In a cord-driven hand, this part guides the post that draws the finger cords. The cords balance each other fore and aft on the post, so along the rods the guide feels only two return springs, up to 6 N each, and friction. But the cords slope down to the post from both ends, and lift it with some 30 N in a working grip and 50 N at most.

Datum: the post's axis at rest, and the plane of two 3 mm steel rods that run fore and aft, 7 mm either side of the post. The post is a 4 mm brass pin, square to that plane and fixed in this part. A balance bar swings on it from 4.6 mm above the plane; the cords act 7.9 mm above. Below the plane there is 6 mm of room, but in the last 4 mm ahead of the hub a ring of 33 mm bore, centred 11.5 mm above the plane, leaves 5 mm at the middle.

At rest the part meets a wall 5 mm ahead of the post. The hub's face is 36 mm behind the post. Travel must end at 15 mm, before the springs are solid. These sit on the rods, 4.4 mm across, and fill the 27 mm ahead of the hub at rest.

It runs dry. 120 a year.

Acetal slides on steel rods without grease, and a block this small is quickly milled, so no other material or bearing is needed.

The body is 21 mm wide and runs from 5 mm ahead of the post to 9 mm behind it. Its front is the rest stop, and its back is the springs' seat. The rod holes are therefore 14 mm long. The springs' 12 N, with the cords 7.9 mm above the rods, makes about 95 N·mm, or some 7 N at the hole ends. Of the cords' 50 N of lift the front ends take 9/14, or 32 N. Together they feel at most some 39 N, about 20 N a rod, which acetal bears easily. The holes are 3.1 mm, for free running.

A tail 5 mm wide reaches back to 21 mm behind the post. It meets the hub after 15 mm, when the springs still have 12 mm of room; their 20 coils of 0.45 mm wire are solid at 9 mm. The tail's lower edges clear the ring ahead of the hub by 0.8 mm.

The block is 8.5 mm high and ends 0.1 mm below the balance bar. The post presses into a 3.97 mm hole through the full height. By calculation this grips with about 250 N when new; with half of that left once the acetal has relaxed, it still holds against the 50 N of lift. Corners have a 2.1 mm radius, which suits the cutter.

CAD program (build123d, mm):

```python
"""Slider. Origin on the post's axis, 11.5 mm above the plane of the rods; X forward, Z up."""

from build123d import *

PRESS = -0.03  # reamed hole that grips a dowel pin
SLIP = 0.1  # drilled hole in plastic that runs on a pin
FAR = 150  # a cut right through
TRAVEL = 15
POST_X = 44
POST_D = 4
SLIDER_X, SLIDER_W, SLIDER_Z, SLIDER_TAIL_W, SLIDER_CORNER = (-9, 5), 21, (-15.5, -7), 5, 2.1
ROD_D = 3
ROD_Y = 7
ROD_Z = -11.5
HUB_L = 8


def rod(d, start, end, at=(0, 0), plane=Plane.XY):
    """A cylinder along the plane's normal."""
    return plane.location * Pos(*tuple(at)[:2], min(start, end)) * Solid.make_cylinder(d / 2, abs(end - start))


def both(width):
    return -width / 2, width / 2


def outline(points):
    """A flat face through the points."""
    face = Face(Wire.make_polygon([Vector(p) for p in points]))
    return face if face.normal_at().Z > 0 else -face


def patch(x, y):
    return outline([(x[0], y[0]), (x[1], y[0]), (x[1], y[1]), (x[0], y[1])])


SLIDER_TAIL = HUB_L + TRAVEL - POST_X  # meets the hub before the return springs are solid

with BuildPart() as slider:
    with BuildSketch(Plane.XY.offset(SLIDER_Z[0])) as plan:
        add(patch(SLIDER_X, both(SLIDER_W)))
        add(patch((SLIDER_TAIL, 0), both(SLIDER_TAIL_W)))
        fillet(plan.vertices(), SLIDER_CORNER)
    extrude(amount=SLIDER_Z[1] - SLIDER_Z[0])
    Hole((POST_D + PRESS) / 2)
    for y in (-ROD_Y, ROD_Y):
        add(rod(ROD_D + SLIP, *both(FAR), (y, ROD_Z), Plane.YZ), mode=Mode.SUBTRACT)

result = slider.part
```
